- Contact on the rear of an indoor robot. The robot backs onto a dock, whose sprung contact presses on this part and feeds it 5 A at 43.2 V.
- Datum: outer face of the rear wall, centre of the opening.
- The opening is 74.5 wide and 12.1 high in a 1.2 mm wall. An insulating block behind it supports the part; beyond the wall's inner face it has pockets 4 mm deep for the part's ends, from 34.7 to 38.7 mm either side of centre.
- A brass M4 x 30 weld stud on the middle of the part's back runs through the block. Its nuts hold the part and clamp the lead's ring terminal. The stud is bought, and not drawn here.
- A second contact of opposite polarity sits 22.5 mm above or below.
- The dock may meet it up to 25 mm off centre, and slightly askew.
- It must stand clear of the wall and stay bright over years of docking. 600 a year.

A flat contact would meet a skewed dock on its edge. I bow the strip outwards instead, to a radius of 160 mm, so that the dock's contact always lands on a smooth crown. At 25 mm off centre the surface has dropped back by only 25² / 320 = 2 mm, which a sprung contact follows. Towards the ends it runs off at 10 degrees.

The strip is 71 mm wide and stands 7.5 mm out from the wall. Its ends turn back through the opening and finish 2.5 mm behind the wall's outer face, in the block's pockets, so no loose edge is left outside to catch. At 10 mm high it leaves 12.5 mm to the other contact.

Brass C260 of 0.8 mm conducts well and folds without cracking. 5 A through 8 mm² is 0.6 A/mm², so it stays cool. It is laser-cut, formed and tumbled, the stud is welded on, and both are then nickel plated against tarnish.

CAD program (build123d, mm):

```python
"""Charging strip."""

import math
from functools import cache
from build123d import *

STRIP_W = 71
STRIP_H = 10
STRIP_T = 0.8
STRIP_PROUD = 7.5
STRIP_BOW_R, STRIP_SLANT = 160, 10


def bow(inset, depth):
    """Plan of a charging strip's outside, less inset, from its crown to x = depth; the wall's outer face is x = 0."""
    slant, half, radius = math.radians(STRIP_SLANT), STRIP_W / 2 - inset, STRIP_BOW_R - inset
    x, y = STRIP_BOW_R - STRIP_PROUD - radius * math.cos(slant), radius * math.sin(slant)
    shoulder = x + (half - y) * math.tan(slant)
    with BuildSketch() as outline:
        with BuildLine():
            ThreePointArc((x, y), (inset - STRIP_PROUD, 0), (x, -y))
            Polyline((x, -y), (shoulder, -half), (depth, -half), (depth, half), (shoulder, half), (x, y))
        make_face()
        fillet(outline.vertices().group_by(Axis.X)[1], 2 - inset)
    return outline.sketch


@cache
def make_charging_strip():
    with BuildPart() as strip:
        extrude(bow(0, 2.5) - bow(STRIP_T, 5), STRIP_H / 2, both=True)
    return strip.part


result = make_charging_strip()
```
